This gear drives a linear axis along a fixed rack, from a gearbox shaft that hangs down above it. Heights are measured down from the shaft's shoulder.

- Rack: module 2, 20° pressure angle, right-hand helix 19.53°, 6.667 mm pitch along its length; its teeth stand from 22 to 46 down.
- Travel per turn: 133.33 mm.
- Shaft: Ø20, 36 long, with a 6 x 6 x 28 key and an M6 thread in its end.
- A washer Ø26 x 5 with a countersunk screw draws the gear against the shoulder.
- The beam's floor is 45 down.
- It is lowered through a Ø58 hole, up to 4 off centre.
- Torque 33 Nm peak, 11 Nm rated, both ways; 600 rpm.
- Oiled by felt, dusty air.
- 300 a year.

Travel and pitch settle the tooth count: 133.33 / 6.667 = 20, left-handed to suit the rack. The pitch radius is 21.22 mm and the tip diameter 46.4, which passes the hole.

The gear is 43 mm long, 2 mm short of the floor. Its teeth take the lowest 24 mm, of which 21 meet the rack. At 33 Nm they carry 1,552 N, so the root stress is about 1,552 / (21 × 2 × 0.32) = 115 MPa. 42CrMo4 with induction-hardened teeth suits this and the wear.

The hub above is 34 mm across, less than the 37.4 mm root diameter, so the hob can run out over it. The key's side sees 3,300 N on 2.5 x 22 mm, or 60 MPa.

A recess 5.5 mm deep takes the washer. Its floor lies 1.5 mm beyond the shaft's end, so the screw pulls on the gear and not on the shaft. The bore is ground after hardening.

The part in CadQuery (millimetres):

```python
"""Pinion. Left-handed; stands on z = 0, teeth down. Its top, at z = 43, meets the shaft's shoulder."""

import cadquery as cq
from math import acos, atan, cos, degrees, pi, radians, sin, sqrt, tan

LEAD_IN = 0.5
SEAT_Z = 90
MODULE, PRESSURE_ANGLE, TOOTH_PITCH = 2, 20, 20 / 3  # three teeth in 20 along the rack
HELIX = degrees(acos(pi * MODULE / TOOTH_PITCH))
RACK_W = 24
RACK_H = 24
RACK_BACK_Y = -33
PITCH_LINE_Y = RACK_BACK_Y + RACK_W - MODULE
PINION_TEETH, PINION_FACE, BACKLASH = 20, 24, 0.1
PINION_Z, PINION_HUB_D, PINION_FILLET = 93, 34, 1
PINION_RECESS_D, PINION_RECESS_DEPTH = 27, 5.5
SHAFT_D = 20
KEY_W = 6
KEYWAY_TO = 12.8
CARRIAGE_X, CARRIAGE_TOP = 30, 139
DRIVE_X = 125
RACK_ORIGIN = cq.Vector(CARRIAGE_X + DRIVE_X, PITCH_LINE_Y, SEAT_Z + RACK_H / 2)  # the middle of a tooth gap, on the pitch line
MESH_H = RACK_ORIGIN.z - PINION_Z  # here the pinion's teeth are in phase with its keyway
MOUNT_T = 11
GEARBOX_Z = CARRIAGE_TOP + MOUNT_T
GEARBOX_PILOT_H = 12
SHOULDER_DROP = GEARBOX_PILOT_H + 2
PINION_L = GEARBOX_Z - SHOULDER_DROP - PINION_Z


def gear_face(module, teeth, thinning, helix=0.0, addendum=1.0, dedendum=1.25, turn=0.0):
    """Transverse section of an involute gear, a tooth on +x, then turned about z."""
    pitch_r = module * teeth / 2 / cos(radians(helix))
    alpha = atan(tan(radians(PRESSURE_ANGLE)) / cos(radians(helix)))
    base, tip, root = pitch_r * cos(alpha), pitch_r + addendum * module, pitch_r - dedendum * module
    start = max(base, root)
    radii = [start + (tip - start) * (k / 5) ** 1.5 for k in range(6)]

    def half(r):
        roll = acos(min(base / r, 1))
        return pi / (2 * teeth) - thinning / (2 * pitch_r) + tan(alpha) - alpha - tan(roll) + roll

    def at(r, angle):
        return (r * cos(angle), r * sin(angle))

    face = cq.Workplane("XY").transformed(rotate=(0, 0, turn)).moveTo(*at(root, -half(start)))
    for k in range(teeth):
        mid = 2 * pi * k / teeth
        if root < start:
            face = face.lineTo(*at(start, mid - half(start)))
        face = face.spline([at(r, mid - half(r)) for r in radii[1:]], includeCurrent=True)
        face = face.threePointArc(at(tip, mid), at(tip, mid + half(tip)))
        face = face.spline([at(r, mid + half(r)) for r in radii[-2::-1]], includeCurrent=True)
        if root < start:
            face = face.lineTo(*at(root, mid + half(start)))
        face = face.threePointArc(at(root, mid + pi / teeth), at(root, mid + 2 * pi / teeth - half(start)))
    return face.close()


def helical_teeth(teeth, backlash, width, mesh_h):
    """A left-handed wheel for the rack, standing on z = 0, with a tooth on +x at the height mesh_h."""
    twist = -360 * tan(radians(HELIX)) / (teeth * TOOTH_PITCH)  # degrees a mm
    return gear_face(MODULE, teeth, backlash, HELIX, turn=-twist * mesh_h).twistExtrude(width, twist * width)


hub = PINION_HUB_D / 2
fillet_mid = PINION_FILLET * (1 - sqrt(0.5))
hub_body = (
    cq.Workplane("XZ")
    .moveTo(0, PINION_FACE - 1)
    .lineTo(hub + PINION_FILLET, PINION_FACE - 1)
    .lineTo(hub + PINION_FILLET, PINION_FACE)
    .threePointArc((hub + fillet_mid, PINION_FACE + fillet_mid), (hub, PINION_FACE + PINION_FILLET))
    .lineTo(hub, PINION_L - 1)
    .lineTo(hub - 1, PINION_L)
    .lineTo(0, PINION_L)
    .close()
    .revolve(360, (0, 0), (0, 1))
)
recess = cq.Workplane("XY").circle(PINION_RECESS_D / 2).extrude(PINION_RECESS_DEPTH)
keyway = cq.Workplane("XY").box(KEYWAY_TO, KEY_W, PINION_L, centered=(False, True, False))

pinion = (
    cq.Workplane("XY")
    .add(helical_teeth(PINION_TEETH, BACKLASH, PINION_FACE, MESH_H))
    .union(hub_body)
    .cut(cq.Workplane("XY").circle(SHAFT_D / 2).extrude(PINION_L))
    .faces(">Z")
    .edges(cq.selectors.RadiusNthSelector(0))
    .chamfer(LEAD_IN)
    .cut(recess)
    .cut(keyway)
)

result = pinion
```
